On one side of a carton conveyor, the roller axles need seats that let a roller be lifted straight out. The other ends are held by screws, which also stop the axles from turning.

There are 14 axles, 14 mm in diameter, at a pitch of 120 mm. Their centres lie 32 mm below the top of the steel side frame that you build on, and their ends stop 3 mm short of its inner face. The frame is welded, so that gap may be 3 mm larger or smaller. The frame is 1,636 mm long; the first axle is 43 mm from the end where cartons stop, and the last 33 mm from the other end. The rollers turn close by, and each axle has a collar, 18 mm in diameter, that is 13.9 mm from the frame's face, or 10.9 mm if the frame is 3 mm narrow: stay within 10.5 mm of its face.

A 20 kg carton always rests on several rollers; allow 100 N for each axle end. One set a conveyor, 200 a year.

One long bar with open slots holds all the axles at their pitch, where 14 single brackets would each need setting. It is S235, welded to the frame's inner face.

Thickness settles whether an axle can drop out. With 10 mm, the axle normally sits in 7 mm of it. If the frame comes out 3 mm wide, 4 mm remain; if it is 3 mm narrow, the axle just reaches the frame.

The slots are 14.3 mm wide and open upward, so a roller goes in by its own weight. The bar is 30 mm high with the axles at mid-height, which leaves nearly 8 mm under each slot, ample for 100 N. Its length is 13 × 120 + 30 = 1,590 mm.

Laser cutting gives slots and pitch in one go. At that length it can't be tumbled, so its edges are brushed.

The model, in FreeCAD:

```python
"""Axle comb. Its face at Z = 0 is welded to the frame. -Y is up, so the slots open that way; the axles' centres lie at Y = 0, and the frame's end by the first axle at X = 937."""

import FreeCAD as App
import Part
from FreeCAD import Vector

ROLLER_X0 = 980
ROLLER_PITCH = 120
ROLLERS = 14
AXLE_D = 14
COMB_H = 30
COMB_T = 10
ROLLER_XS = [ROLLER_X0 + k * ROLLER_PITCH for k in range(ROLLERS)]

piece = Part.makeBox(
    ROLLER_XS[-1] - ROLLER_XS[0] + COMB_H, COMB_H, COMB_T,
    Vector(ROLLER_XS[0] - COMB_H / 2, -COMB_H / 2, 0),
)
piece = piece.makeFillet(3, [e for e in piece.Edges if e.BoundBox.ZLength > COMB_T / 2])

slot_r = (AXLE_D + 0.3) / 2
slots = []
for x in ROLLER_XS:
    arc = Part.Arc(Vector(x + slot_r, 0, 0), Vector(x, slot_r, 0), Vector(x - slot_r, 0, 0))
    sides = Part.makePolygon([
        Vector(x - slot_r, 0, 0),
        Vector(x - slot_r, -COMB_H, 0),
        Vector(x + slot_r, -COMB_H, 0),
        Vector(x + slot_r, 0, 0),
    ])
    profile = Part.Wire([arc.toShape()] + sides.Edges)
    slots.append(Part.Face(profile).extrude(Vector(0, 0, COMB_T)))

result = piece.cut(slots).removeSplitter()
Part.show(result)
```
